Each year 600 keys are needed to unlock the lids of 300 mm wafer pods, each turning 90° in a port door. The lid's slot calls for a head of 13.5 × 5 mm, from 5.5 to 9 mm in front of the door's face, on a 5 mm stem; behind the face the key passes a 10.5 mm bore 7 mm long, where a ring must keep the mechanism's particles from the clean side, then two bearings of 8 mm bore and 6 mm width that begin at 9.5 and 18.5 mm, and a crank from 25.5 to 31.5 mm, which a 3 mm cross pin drives at 45° to the head. If a lid jams, the whole cylinder works on one key with 8.3 N m.

The pod's standard fixes the stem at 5 mm, so only the material can answer a jam: 16 × 8,300 / (π × 5³) = 338 MPa in shear. Plain 304 yields at about 120 MPa in shear. 17-4PH bar, bought already aged, holds it and needs no hardening after machining.

Nearly everything is round, so the key is turned from one bar, and only the head is milled to its T.

- **Collar:** 10 mm across, with 0.25 mm of room all round in the bore. Its rear shoulder bears on the first bearing and sets how far the head stands out.
- **Seal groove:** the root is 8.1 mm across, which leaves 1.2 mm to the bore. An O-ring of 1.5 mm cord is squeezed by 0.3 mm.
- **Journal:** 8.005 mm, a light press in both bearings.
- **Cross hole:** 3 mm, through the journal where the crank sits. In a jam the pin bears 8,300 / 8 = 1,040 N at each side.

The model, in OpenSCAD:

```openscad
// Latch key.

$fn = 96;

KEY_STEM = 5;
KEY_HEAD = 13.5;
BEARING_698 = [8, 19, 6];
BEARING_FIT = 0.005;
KEY_NECK = 5.5;
KEY_TOP = 9;
KEY_CHAMFER = 0.6;
KEY_COLLAR = 10;
KEY_RING_Y = 4.5;
KEY_RING_ROOT = 8.1;
KEY_RING_W = 2;
KEY_BEARINGS_Y = [9.5, 18.5];
KEY_BLOCK_BACK = KEY_BEARINGS_Y[1] + BEARING_698[2];
CRANK_Y = KEY_BLOCK_BACK + 1;
CRANK_T = 6;
CROSS_PIN = 3;

r = KEY_STEM / 2;
journal = (BEARING_698[0] + BEARING_FIT) / 2;
shoulder = -KEY_BEARINGS_Y[0];
collar = KEY_COLLAR / 2;
root = KEY_RING_ROOT / 2;
rear = -KEY_RING_W / 2 - KEY_RING_Y;
front = KEY_RING_W / 2 - KEY_RING_Y;

// A round-cornered block on z = 0, its top edges chamfered.
module panel(w, h, r, t, chamfer) {
    hull()
        for (x = [-1, 1], y = [-1, 1])
            translate([x * (w / 2 - r), y * (h / 2 - r), 0]) {
                cylinder(r = r, h = t - chamfer);
                translate([0, 0, t - chamfer])
                    cylinder(r1 = r, r2 = r - chamfer, h = chamfer);
            }
}

difference() {
    union() {
        // Profile in (radius, z).
        rotate_extrude()
            polygon([
                [0, -CRANK_Y - CRANK_T],
                [journal - 0.3, -CRANK_Y - CRANK_T],
                [journal, 0.3 - CRANK_Y - CRANK_T],
                [journal, shoulder],
                [collar, shoulder],
                [collar, rear],
                [root, rear],
                [root, front],
                [collar, front],
                [collar, 0],
                [r, 0],
                [r, KEY_NECK],
                [0, KEY_NECK]
            ]);
        translate([0, 0, KEY_NECK])
            panel(KEY_HEAD, KEY_STEM, 2, KEY_TOP - KEY_NECK, KEY_CHAMFER);
    }
    translate([-collar, -collar, -CRANK_Y - CRANK_T / 2])
        rotate([0, 90, 45])
            cylinder(d = CROSS_PIN, h = 2 * KEY_COLLAR);
}
```
